This lever turns the upper arm of a 160 kg palletizer through a link. Datum is the shoulder axis, with y along it from the robot's mid-plane, positive to the left.

On the left, a reducer's output face lies at y = 113 mm: 245 mm diameter, nine M16 screws in three groups on a 182 mm circle, one 10 mm pin, and an 8 mm outlet for old grease. On the right, a bearing spigot with a 35 × 42 mm shank seats at y = 32 mm. The link's pin is 590 mm from the axis. Its flange, 100 mm across and 16 mm thick, ends at y = 14 mm; it has a 35 × 38 mm shank and eight M10 screws on 76 mm.

Around the hub there is room from y = 22 to 126 mm and to 155 mm radius. Drive torque is 3,700 N m, 9,300 at peak, and the link pulls 21 kN in steady work, up to 61 kN at that peak. It swings through 136°. 400 a year, damp air.

The lever has to step sideways: its hub sits at y = 28 to 119 mm, but the pin needs a face at y = -2 mm. A ductile iron sand casting makes that step in one piece and bears the reversing load better than grey iron.

The hub has a 6 mm deep recess that centres the reducer, with 35 mm of iron behind it for the M16 threads. At 120 kN each, the nine screws hold 9 × 120 × 0.15 × 0.091 = 14.7 kN m by friction, above the 9.3 kN m peak. A dish behind the seat takes out weight and leaves a central boss for the spigot's bore.

Between hub and tail, a cast pocket hollows the lever from one side and leaves a web with edges round it, 28 mm thick along the axis and 26 mm square to its slope. The tail is a 60 mm radius eye, bored 35 mm for the pin's shank, with eight M10 threads. A drilled way leads old grease from the reducer's outlet to a plugged port on the hub's rim. Both sides are milled.

CAD program (CadQuery, mm):

```python
"""Crank."""

import math
import cadquery as cq


class Eye(tuple):
    """A boss (x, y, radius) that an outline runs round. Plain corners of an outline are (x, y, corner radius)."""


class Pin:
    """The pin of a pivot: a shank centres it and eight screws hold its flange. Heights count from the flange's top."""

    def __init__(self, flange_t, circle, screw):
        self.flange_t = flange_t
        self.circle = circle
        self.screw = screw  # size, length


class Reducer:
    """A two-stage cycloidal reducer. Heights count from its output face."""

    def __init__(self, carrier_d, flange, post_circle, post_angles, post_screw):
        self.carrier_d = carrier_d
        self.flange = flange
        self.post_circle = post_circle
        self.post_angles = post_angles
        self.post_screw = post_screw


def polar(length, angle):
    """A point of the arm's plane, as (x, z)."""
    return length * math.cos(math.radians(angle)), length * math.sin(math.radians(angle))


def evenly(count, start=0):
    return tuple(start + 360 * k / count for k in range(count))


CRANK, CRANK_LEAD = 590, -2  # from the shoulder axis to the link's pin, and the lever's angle to the upper arm's line
DRAFT = 1.2
STOCK = 4
LEAD_IN = 0.8
THREAD_PITCH = {3: 0.5, 4: 0.7, 5: 0.8, 6: 1, 8: 1.25, 10: 1.5, 12: 1.75, 16: 2, 20: 2.5, 24: 3}
DOWEL_D, DOWEL_L = 10, 20  # ISO 2338
PLUG_L, PLUG_SINK, GREASE_WAY, OUTLET_DEPTH = 8, 2, 8, 18  # DIN 906 plugs M10x1, and the drilled ways behind them
MARK_D, MARK_DEPTH = 4, 3  # a drilled witness mark, which faces one on the robot's turret with this axis at zero
PIN_SHANK_D = 35
SPIGOT_SHANK = 42
LINK_PIN = Pin(16, 76, (10, 25))  # 21 kN with the arm stretched; the flange stays shut to 90 kN
REDUCER_3 = Reducer(245, (85, 109), 182, (-17, 0, 17), 16)
CARRIER_OUTLET_ANGLE = 240
CHEEK_FACE = 222
CRANK_HUB_R, CRANK_HUB_Y, CRANK_TIP_Y = 148, (28, 119), (-50, 1)
CRANK_SIDE = [Eye((-CRANK, 0, 60)), (-370, -140, 260), Eye((0, 0, CRANK_HUB_R)), (-215, 5, 130), (-365, -20, 160)]
CRANK_PLAN = [(-700, CRANK_TIP_Y[0], 0), (-440, CRANK_TIP_Y[0], 150), (-250, CRANK_HUB_Y[0], 150), (200, CRANK_HUB_Y[0], 0), (200, CRANK_HUB_Y[1], 0), (-175, CRANK_HUB_Y[1], 100), (-490, CRANK_TIP_Y[1], 100), (-700, CRANK_TIP_Y[1], 0)]
CRANK_PANEL, CRANK_WEB = [(-350, -114, 16), (-100, -122, 14), (-150, -40, 100), (-140, 32, 12), (-205, -16, 100), (-350, -42, 16)], 28
CRANK_DISH_R, CRANK_DISH_FLOOR, CRANK_BOSS_R, CRANK_WELL = 122, 78, 44, (30, 35)
LINK_FACE = 14  # where the flange of the link's pin ends
LINK_EYE_R = 60
RIGHT = (0, -1, 0)
LEFT = (0, 1, 0)


def side(y):
    return cq.Plane((0, y, 0), (1, 0, 0), (0, -1, 0))


def level(z):
    return cq.Plane((0, 0, z), (1, 0, 0), (0, 0, 1))


def seat(x, y, z, normal):
    """A face at that point, looking along normal."""
    return cq.Plane((x, y, z), (1, 0, 0) if abs(normal[0]) < 1e-9 else (0, 1, 0), normal)


def slanted(y, angle, radius):
    """A face whose normal lies in the arm's plane, at that radius from the shoulder axis."""
    x, z = polar(1, angle)
    return seat(radius * x, y, radius * z, (x, 0, z))


def circle(diameter, angles):
    return [polar(diameter / 2, angle) for angle in angles]


def bends(corners, inset=0):
    """An outline, counter-clockwise, as its bends: (start, middle, end, radius); the radius of a hollow bend is negative."""
    count = len(corners)
    centres = [cq.Vector(c[0], c[1]) for c in corners]
    radii = [c[2] if isinstance(c, Eye) else 0 for c in corners]
    headings = []
    for k in range(count):
        run = centres[(k + 1) % count] - centres[k]
        headings.append(math.atan2(run.y, run.x) - math.asin((radii[(k + 1) % count] - radii[k]) / run.Length))
    result = []
    for k, corner in enumerate(corners):
        turn = (headings[k] - headings[k - 1]) % math.tau
        centre, radius = centres[k], corner[2]
        if not isinstance(corner, Eye):
            turn -= math.tau * (turn > math.pi)
            radius = max(radius, inset) if turn > 0 else min(-radius, inset)
        outward = [cq.Vector(math.sin(a), -math.cos(a)) for a in (headings[k - 1] + turn * f for f in (0, 0.5, 1))]
        if not isinstance(corner, Eye):
            centre = centre - outward[1] * (radius / math.cos(turn / 2))
        result.append((*(centre + way * (radius - inset) for way in outward), radius - inset))
    return result


def outline(corners, plane, inset=0):
    """The closed line of straights and arcs through corners and round eyes."""
    sketch = cq.Workplane(plane)
    if isinstance(corners, Eye):
        x, y, r = corners
        return sketch.moveTo(x, y).circle(r - inset)
    arcs = bends(corners, inset)
    sketch = sketch.moveTo(arcs[0][0].x, arcs[0][0].y)
    for (start, middle, end, radius), following in zip(arcs, arcs[1:] + arcs[:1]):
        if radius:
            sketch = sketch.threePointArc(middle, end)
        sketch = sketch.lineTo(following[0].x, following[0].y)
    return sketch.close()


def prism(corners, start, end):
    """An outline extruded from one level to another."""
    return outline(corners, level(start)).extrude(end - start)


def drafted(corners, start, end, draft=DRAFT):
    """An outline from the side, with draft from its widest plane, start."""
    inset = abs(end - start) * math.tan(math.radians(draft))
    wires = [outline(corners, side(start)).val(), outline(corners, side(end), inset).val()]
    return cq.Workplane(obj=cq.Solid.makeLoft(wires, True))


def recess(corners, face, depth, edge=0):
    """A cast pocket in a face; the sign of depth says which way it sinks."""
    floor = face + depth
    pocket = drafted(corners, face - math.copysign(1, depth), floor, 2 * DRAFT)
    if not edge:
        return pocket
    return pocket.edges().filter(lambda e: abs(e.Center().y - floor) < 1e-4).fillet(edge)


def sculpted(profile, plan, edge):
    """A limb with one outline from the side and another from above, its long edges rounded."""
    reach = [corner[1] for corner in plan]
    return (
        drafted(profile, min(reach) - 1, max(reach) + 1)
        .intersect(prism(plan, -500, 500))
        .faces()
        .filter(lambda f: abs(f.normalAt().y) > 0.5)
        .edges("not |Z")
        .fillet(edge)
    )


def half_section(profile):
    """The (radius, height) points of a turned profile; a third figure cuts that corner off by a chamfer."""
    points = []
    for k, (r, z, *broken) in enumerate(profile):
        if not broken:
            points.append((r, z))
            continue
        here = cq.Vector(r, z)
        for other in (profile[k - 1], profile[(k + 1) % len(profile)]):
            way = (cq.Vector(other[0], other[1]) - here).normalized()
            points.append((here + way * broken[0]).toTuple()[:2])
    return points


def turned(profile, at, points=((0, 0),)):
    """A turned solid, standing on each of the points of a face."""
    solid = cq.Workplane("XZ").polyline(half_section(profile)).close().revolve(360, (0, 0, 0), (0, 1, 0)).val()
    return cq.Workplane(at).pushPoints(points).eachpoint(lambda loc: solid.moved(loc), True)


def facing(at, d, rise=STOCK):
    """A round face: all that stands up to rise above it is milled off."""
    return cq.Workplane(at).circle(d / 2).extrude(rise + 1)


def bore(at, d, depth):
    """A bore with a lead-in."""
    r = d / 2
    return turned([(0, -depth), (r, -depth), (r, -LEAD_IN), (r + LEAD_IN, 0), (0, 0)], at)


def holes(at, points, d, depth, thread=0, pitch=0, reamed=False, point=140):
    """Drilled holes: tapped over the length thread, or reamed."""
    r = d / 2
    pilot = (round(d - pitch + 0.01, 1) if thread else d - 0.15 * reamed) / 2
    wall = [(0, -depth - pilot / math.tan(math.radians(point / 2))), (pilot, -depth)]
    if thread:
        wall += [(pilot, -thread), (r, -thread)]
    elif reamed:
        wall += [(r, -depth)]
    return turned([*wall, (r, 0), (0, 0)], at, points)


def tapped(at, points, size, thread):
    pitch = THREAD_PITCH[size]
    return holes(at, points, size, thread + 3 * pitch, thread, pitch)


# the casting
web = [(x, y - CRANK_WEB, r) for x, y, r in CRANK_PLAN[:3:-1]] + [(200, 200, 0), (-700, 200, 0)]
dish = [(CRANK_BOSS_R, CRANK_HUB_Y[0] - 1), (CRANK_DISH_R, CRANK_HUB_Y[0] - 1), (CRANK_DISH_R - 3, CRANK_DISH_FLOOR, 8), (CRANK_BOSS_R + 3, CRANK_DISH_FLOOR, 8)]
crank = (
    sculpted(CRANK_SIDE, CRANK_PLAN, 10)
    .cut(recess(CRANK_PANEL, CRANK_TIP_Y[0], 150).cut(prism(web, -200, 200)))
    .cut(turned(dish, seat(0, 0, 0, LEFT)))
    .cut(recess(Eye((0, 0, CRANK_WELL[0])), CRANK_HUB_Y[1], -CRANK_WELL[1], 8))
    .cut(recess(Eye((-CRANK, 0, PIN_SHANK_D / 2 + 5)), CRANK_TIP_Y[0], 3, 2))
)

# the pilot recess, tapped holes and grease way that take a reducer's output
CRANK_SEAT_Y = CHEEK_FACE - REDUCER_3.flange[1]
floor = seat(0, CRANK_SEAT_Y, 0, LEFT)
post_angles = [post + angle for post in evenly(3, 60) for angle in REDUCER_3.post_angles]
# where the grease way comes out of the lever's hub; seen from the left, angles run the other way
CRANK_OUTLET = slanted(CRANK_SEAT_Y - OUTLET_DEPTH, -CARRIER_OUTLET_ANGLE, CRANK_HUB_R - 2)
plug_depth = GREASE_WAY + CRANK_HUB_R - 2 - REDUCER_3.post_circle / 2
crank = (
    crank
    .cut(bore(seat(0, CRANK_HUB_Y[1], 0, LEFT), REDUCER_3.carrier_d, CRANK_HUB_Y[1] - CRANK_SEAT_Y))
    .cut(tapped(floor, circle(REDUCER_3.post_circle, post_angles), REDUCER_3.post_screw, 42))
    .cut(holes(floor, circle(REDUCER_3.post_circle, (0,)), DOWEL_D, DOWEL_L / 2 + 2, reamed=True))
    .cut(holes(floor, circle(REDUCER_3.post_circle, (CARRIER_OUTLET_ANGLE,)), GREASE_WAY, OUTLET_DEPTH))
    .cut(holes(CRANK_OUTLET, [(0, 0)], 10, plug_depth, PLUG_L + PLUG_SINK + 2, pitch=1, point=118))
)

# the face, bore and threads that take a pivot pin
CRANK_PIN_SEAT = seat(-CRANK, LINK_FACE - LINK_PIN.flange_t, 0, LEFT)
size, length = LINK_PIN.screw
crank = (
    crank
    .cut(facing(CRANK_PIN_SEAT, 2 * LINK_EYE_R + 6, min(LINK_PIN.flange_t, 10)))
    .cut(bore(CRANK_PIN_SEAT, PIN_SHANK_D, 46))
    .cut(tapped(CRANK_PIN_SEAT, circle(LINK_PIN.circle, evenly(8, 22.5)), size, length + size + 3 - LINK_PIN.flange_t))
)

# the spigot's seat and the witness mark
SPIGOT_SEAT = seat(0, CRANK_HUB_Y[0] + STOCK, 0, RIGHT)
mark = slanted(CRANK_HUB_Y[1] - 15, -CRANK_LEAD, CRANK_HUB_R - 2)
result = (
    crank
    .cut(facing(SPIGOT_SEAT, 2 * CRANK_BOSS_R + 6))
    .cut(bore(SPIGOT_SEAT, PIN_SHANK_D, SPIGOT_SHANK + 2))
    .cut(holes(mark, [(0, 0)], MARK_D, MARK_DEPTH, point=118))
)
```
